Background: two loose pins set the range of an orthosis's elbow hinge. A removable cover must keep them in and keep the child from moving them.

Requirements, measured outward from the end of the pivot sleeve:

- The sleeve is 7.95 mm across with an M5 thread inside. Its end stands 0.1 mm proud of the dial plate.
- An M5 button head screw, 10 mm long with a 9.5 mm head, draws the cover onto the sleeve. It must not clamp the plate.
- The 3 mm pins stand out to 1.7 mm. They may sit on radius 9.2 or 13, at almost any angle.
- Angle marks on the plate, from radius 14.9 outward, stay readable.
- Clothing and skin brush past it; sweat.
- The cover takes no stop load, only the screw's clamping.
- 300 a year are needed.

Everything here is round about the screw, so the cover is turned from aluminium 6061-T6 and anodised against sweat.

A hub 12 mm across and 2.2 mm long seats on the sleeve's end, so tightening the screw clamps cover to sleeve and leaves the plate free. The hub clears the inner pins by 1.7 mm, since their near edge lies at radius 7.7. It also holds the disc 0.5 mm off the pin ends, so a pin can creep out only that far.

The disc is 28 mm across. It covers 2.5 mm of each outer pin's 3 mm width, enough to hold it, and ends 0.9 mm inside the angle marks. It is 1.2 mm thick with a 0.5 mm chamfer on the exposed edge. The screw hole is 5.3 mm.

The part in CadQuery (millimetres):

```python
"""Pin cover. The disc's exposed face lies at z = 0 and z runs inward, so the hub meets the end of the pivot sleeve at z = 3.4."""

import cadquery as cq

CAP_D, CAP_T, CAP_HUB_D, CAP_HUB_L, CAP_EDGE = 28, 1.2, 12, 2.2, 0.5  # the pin cover stands 0.5 off the pins, and leaves the ticks in view
M5_CLEAR = 5.3

cap = (
    cq.Workplane("XY")
    .circle(CAP_D / 2)
    .extrude(CAP_T)
    .faces("<Z")
    .edges()
    .chamfer(CAP_EDGE)
    .faces(">Z")
    .workplane()
    .circle(CAP_HUB_D / 2)
    .extrude(CAP_HUB_L)
    .faces(">Z")
    .workplane()
    .hole(M5_CLEAR)
)

result = cap
```
